- The fixed core of a camera head's pan drive. A worm wheel stands still on it while the housing and its worm walk round; the head's cable rises through it.
- Datum: underside of the head's foot, on the pan axis, z up.
- Foot: 47 mm bearing bore, open below, with a 0.5 mm chamfer at its mouth; four M4 threads on a 57 mm circle. A loose spacer under the two bearings' outer rings must be held up at z 1.
- An adapter plate under the foot, 10 mm thick, centres on the post's flange with a 68.4 mm hole.
- A spindle of 22.5 mm bore turns round the post up to z 43.
- An encoder rotor, bore 20, sits from z 45 to 52. The worm wheel, bore 20 with a 4 mm keyway, sits from z 52 to 64, its teeth about z 60.
- Slip ring below: three M3 screws on a 35 mm circle, its 8 mm rotor reaching up inside.
- Wheel torque: 4.5 N m peak at 25 mm radius.
- Sealed, greased space; 100 a year.

Everything here shares one axis, so it is a turned part, made in two chuckings from 6061; the key seat and holes are milled.

A 68 mm flange, 5 mm thick, bolts under the foot with four countersunk M4 screws. On it a 46.98 mm pilot, only 1 mm high, centres the post in the bearing bore and holds up the spacer under the outer rings. No separate bearing cover is needed.

The pilot can't rise past z 1, where the spacer starts, and the bore's chamfer takes 0.5 mm of it. As that chamfer leads the pilot in, the pilot's own edge is only broken by 0.1 mm. This leaves 0.4 mm to centre the post; a 0.3 mm chamfer would leave 0.2 mm. The pilot only places the post until the screws are tight: at some 2 kN each they hold the flange by friction with about 1.2 kN, while 4.5 N m at their 28.5 mm radius and the worm's 191 N ask for 349 N at most.

The pilot by itself would only touch the spacer: each bearing may be 0.12 mm narrower than its nominal width, so the two would leave up to 0.24 mm of play. At assembly the bearings and spacers are pushed home and the spacer's depth in the foot is measured. What exceeds 1 mm is made up between pilot and spacer with shim rings 37 x 47, 0.05 and 0.1 mm thick, so less than 0.05 mm of play is left.

The stem is 21.5 mm, which leaves 0.5 mm to the turning spindle. At z 45 it steps down to 20 mm. Encoder rotor and worm wheel stack on that shoulder, and a circlip groove at z 64 closes the stack.

The 12 mm bore passes the slip ring's rotor and the cable. It costs little strength: 4.5 N m at 25 mm is 180 N, or 191 N with the teeth's separating force. Over 59 mm that bends the stem's root with 11 N m, about 13 MPa, and moves the wheel by some 0.02 mm. But the cable turns with the head while the post stands still, and a sharp edge could wear through its jacket, so the bore's upper edge is rounded by 1 mm.

The part in CadQuery (millimetres):

```python
"""Pan post."""

import cadquery as cq

CLEAR = {3: 3.4, 4: 4.5, 5: 5.5, 6: 6.6}
SUNK_HEAD = 2.24  # ISO 10642 head, in diameters
KEY_W = 4
KEY_L = 10
KEY_SUNK = 2.5
CIRCLIP = {8: (7.6, 0.8), 20: (19, 1.2), 30: (28.6, 1.5)}  # DIN 471: groove diameter, thickness
LEAD_IN = 0.5
SEAT = 0.008
SEAL_T = 2
FRAME_TOP = 236
DECK_T = 2
DECK_TOP = FRAME_TOP + SEAL_T + DECK_T
RAIL_H = 13
PLATE_T = 3
BASE_Z = DECK_TOP + RAIL_H
BASE_TOP = BASE_Z + PLATE_T
PILLAR_L = 112
MID_TRAY_Z = BASE_TOP + PILLAR_L
UPPER_TRAY_Z = MID_TRAY_Z + PLATE_T + PILLAR_L
TOP_PLATE_Z = UPPER_TRAY_Z + PLATE_T + PILLAR_L
TOP_PLATE = (144, 192, 6)
MAST_L = 202
MAST_Z = TOP_PLATE_Z + TOP_PLATE[2]
CAP_H = 10
ADAPTER_H = 10
ADAPTER_Z = MAST_Z + MAST_L + CAP_H
FOOT_Z = ADAPTER_Z + ADAPTER_H
TILT_Z = 926
PAN_BEARING, PAN_BEARING_Z, SPACER_H = (30, 47, 9), (5, 18), 4  # 6906
SHAFT_D, SHAFT_BORE = 20, 12  # the post's upper end, and the bore right through it
BORE_ROUND = 1  # on the bore's upper edge, where the turning cable rubs
PILOT_EDGE = 0.1  # small, as the chamfer of the foot's bore leads the pilot in
POST_FLANGE_D, POST_FLANGE_T, POST_SCREW_R, POST_D = 68, 5, 28.5, 21.5
SLIP_RING_SCREW_R = 17.5
HEAD_BOTTOM = -61
HEAD_FLOOR_T = 6
GEAR_W = 8
GEAR_HUB_H = 4
WORM_RISE = 15

NECK_TOP = TILT_Z + HEAD_BOTTOM - FOOT_Z
POST_SHOULDER = NECK_TOP + HEAD_FLOOR_T
PAN_GEAR_Z = POST_SHOULDER + WORM_RISE
POST_KEY = cq.Plane((SHAFT_D / 2, 0, PAN_GEAR_Z - GEAR_HUB_H / 2), (0, 0, 1), (1, 0, 0))
POST_BOTTOM = cq.Plane((0, 0, -POST_FLANGE_T), (1, 0, 0), (0, 0, -1))


def clip_groove(d, z):
    """(radius, z) points of a circlip's groove that starts at z, behind a journal, and runs up to the slimmer end."""
    groove, t = CIRCLIP[d]
    return [((d + SEAT) / 2, z), (groove / 2, z), (groove / 2, z + t + 0.1), (slim(d), z + t + 0.1)]


def slim(d):
    """The radius of a shaft's end, a little under size so that parts slip over it."""
    return d / 2 - 0.01


r, b, pilot = (SHAFT_D + SEAT) / 2, SHAFT_BORE / 2, PAN_BEARING[1] / 2 - 0.01
step, clip = PAN_BEARING_Z[0] - SPACER_H, PAN_GEAR_Z + GEAR_W / 2  # shims lie between the step and the spacer

post = (
    cq.Workplane("XZ")
    .polyline([
        (b, -POST_FLANGE_T),
        (POST_FLANGE_D / 2 - LEAD_IN, -POST_FLANGE_T),
        (POST_FLANGE_D / 2, LEAD_IN - POST_FLANGE_T),
        (POST_FLANGE_D / 2, 0),
        (pilot, 0),
        (pilot, step - PILOT_EDGE),
        (pilot - PILOT_EDGE, step),
        (POST_D / 2, step),
        (POST_D / 2, POST_SHOULDER),
        (r, POST_SHOULDER),
        *clip_groove(SHAFT_D, clip),
        (slim(SHAFT_D), clip + 3),
        (slim(SHAFT_D) - LEAD_IN, clip + 3.5),
        (b, clip + 3.5),
    ])
    .close()
    .revolve(360, (0, 0), (0, 1))
    .faces(">Z")
    .edges(cq.selectors.RadiusNthSelector(0))
    .fillet(BORE_ROUND)
)

# The pocket for a parallel key
post = post.cut(cq.Workplane(POST_KEY).slot2D(KEY_L, KEY_W).extrude(-KEY_SUNK))

# Countersunk screws in the flange, and the slip ring's screws
post = (
    post.copyWorkplane(cq.Workplane(POST_BOTTOM))
    .polarArray(POST_SCREW_R, 0, 360, 4)
    .cskHole(CLEAR[4], SUNK_HEAD * 4, 90)
    .copyWorkplane(cq.Workplane(POST_BOTTOM))
    .polarArray(SLIP_RING_SCREW_R, -45, 360, 3)
    .hole(3)
)

result = post
```
